- Blade that carries one suction cup at the end of an arm on a glass lifter.
- Datum: the cup's stem axis, at the blade's mid-height; y points outward.
- Stem guide: M27 x 2. Its 45 mm flange rests on top, and its thread ends 12 mm below the flange.
- Two side plates hold the blade. Their inner faces are 74 mm apart and they end at y = -92. They hinge at y = -186.
- A 24 mm cross pin turns between them at y = -145, at the blade's own height.
- Worst load: 1.47 kN, pulling down at the stem.
- Volume: 400 a year. Damp glass nearby.

The blade is a short cantilever, held at its sides and loaded at the stem. At the end of the side plates the moment is 1,470 x 92 = 135 N m. A section of 74 x 12 mm has a modulus of 1,776 mm³, so it sees 76 MPa, comfortable for S355.

Twelve millimetres also suits the guide, whose thread then ends flush underneath. The flange carries the load on the top face; the thread only keeps the guide in place.

Inward the blade stops at y = -126, which leaves 7 mm to the cross pin and 34 mm of weld along each side plate. Outward it runs 40 mm past the stem, well beyond the flange, and its two free corners are rounded to 28 mm.

The outline is cut by laser with a 22 mm pilot hole, which is then drilled out to 25 mm and tapped M27 x 2.

The model, in FreeCAD:

```python
"""Holder. Origin on the stem's axis at the blade's underside, 6 mm below the brief's datum."""

import FreeCAD as App
import Part
from FreeCAD import Vector

HEAVY = 12
HOLDER_W = 74
HOLDER_FROM = 516
HOLDER_TO = 682
HOLDER_R = 28
OUTER_Y = 642
GUIDE_THREAD = 27

half, near, far = HOLDER_W / 2, HOLDER_FROM - OUTER_Y, HOLDER_TO - OUTER_Y
holder = Part.makeBox(HOLDER_W, far - near, HEAVY, Vector(-half, near, 0))
corners = [
    e for e in holder.Edges
    if abs(e.CenterOfMass.y - far) < 1e-4 and abs(e.CenterOfMass.z - HEAVY / 2) < 1e-4
]
holder = holder.makeFillet(HOLDER_R, corners)
holder = holder.cut(Part.makeCylinder(GUIDE_THREAD / 2, HEAVY))

result = holder
Part.show(result)
```
